When a pump's bellows nears full compression, this fixed part must let chamber air through to a pilot line, and keep it shut off the rest of the time. It stands on the chamber's floor, the datum, which has an M8 x 1 hole 5.3 mm long with the open pilot port behind. The bellows head moves from 0 to 14 mm off the floor. In its face is a PTFE guide: a mouth 12 mm wide and 3.5 mm deep, a cone from 8 mm down to 6 mm at 5 mm depth, then a 6 mm bore pressed inward by an O-ring; behind it a 7 mm socket ends 19 mm deep. Air must pass from 12 mm of travel onward. It sees dry air at 2 to 7 bar and must re-enter the guide about 115 times a minute; 600 a year.

The length follows from the moment of release. The guide's bore starts 5 mm inside the head and must come free at 12 mm of travel, so the full diameter ends 17 mm above the floor. A 1.5 mm cone beyond it, down to 4.2 mm, finds the guide again on the way back. The total of 18.5 mm leaves 0.5 mm in the socket when the head rests on the floor.

A 5.97 mm diameter runs free in the 6 mm bore, while the O-ring presses the guide's sleeve on it. There are no side holes or edges on that length to cut the PTFE; air enters at the tip and leaves by a 3 mm bore.

I turn it from PEEK, which stays stiff and smooth with 1.5 mm walls and meets only air. A collar 11 mm across and 3 mm high, with 10 mm flats for a spanner, seats on the floor and fits inside the guide's mouth.

The model, in FreeCAD:

```python
"""Pilot rod. The chamber's floor is z = 0; the rod points to -z, and its thread to +z."""

import math

import FreeCAD as App
import Part
from FreeCAD import Vector

ROD_THREAD = (8, 1)
STROKE = 14
ROD_BORE, ROD_NOSE, ROD_SHANK, ROD_PLAY, OVERTRAVEL = 3, (4.2, 1.5), 5.5, 0.03, 2
COLLAR_AF, COLLAR_D, COLLAR_H = 10, 11, 3
GUIDE_BORE = 6
GUIDE_LEAD = (8, 5)
ROD_D = GUIDE_BORE - ROD_PLAY
ROD_L = GUIDE_LEAD[1] + STROKE - OVERTRAVEL + ROD_NOSE[1]


def turned(*points):
    """Revolves an outline of (diameter, z) corners about z."""
    corners = [Vector(0, d / 2, z) for d, z in points]
    outline = Part.Face(Part.makePolygon(corners + corners[:1]))
    return outline.revolve(Vector(0, 0, 0), Vector(0, 0, 1), 360)


def root(thread):
    """The diameter of an outside thread's relief."""
    return round(thread[0] - 1.5 * thread[1], 1)


def male(thread, tip, shoulder):
    """Corners of an outside thread, from its chamfered tip to the relief at its shoulder."""
    d, pitch = thread
    way = 1 if shoulder > tip else -1
    relief = shoulder - way * max(2, 1.5 * pitch)
    return [(root(thread), tip), (d, tip + way * (d - root(thread)) / 2), (d, relief), (root(thread), relief), (root(thread), shoulder)]


def flats(af, z0, z1):
    """The waste around a hexagon, with corners on the x axis."""
    r = af / 2 / math.cos(math.pi / 6)
    corners = [Vector(r * math.cos(i * math.pi / 3), r * math.sin(i * math.pi / 3), z0) for i in range(6)]
    hexagon = Part.Face(Part.makePolygon(corners + corners[:1])).extrude(Vector(0, 0, z1 - z0))
    return Part.makeCylinder(af, z1 - z0, Vector(0, 0, z0)).cut(hexagon)


pilot = turned((0, ROD_SHANK), *male(ROD_THREAD, ROD_SHANK, 0), (COLLAR_D, 0), (COLLAR_D, -COLLAR_H), (ROD_D, -COLLAR_H),
               (ROD_D, ROD_NOSE[1] - ROD_L), (ROD_NOSE[0], -ROD_L), (0, -ROD_L))
pilot = pilot.cut(flats(COLLAR_AF, -COLLAR_H, 0))
pilot = pilot.cut(Part.makeCylinder(ROD_BORE / 2, ROD_L + ROD_SHANK + 2, Vector(0, 0, -ROD_L - 1)))

result = pilot.removeSplitter()
Part.show(result)
```
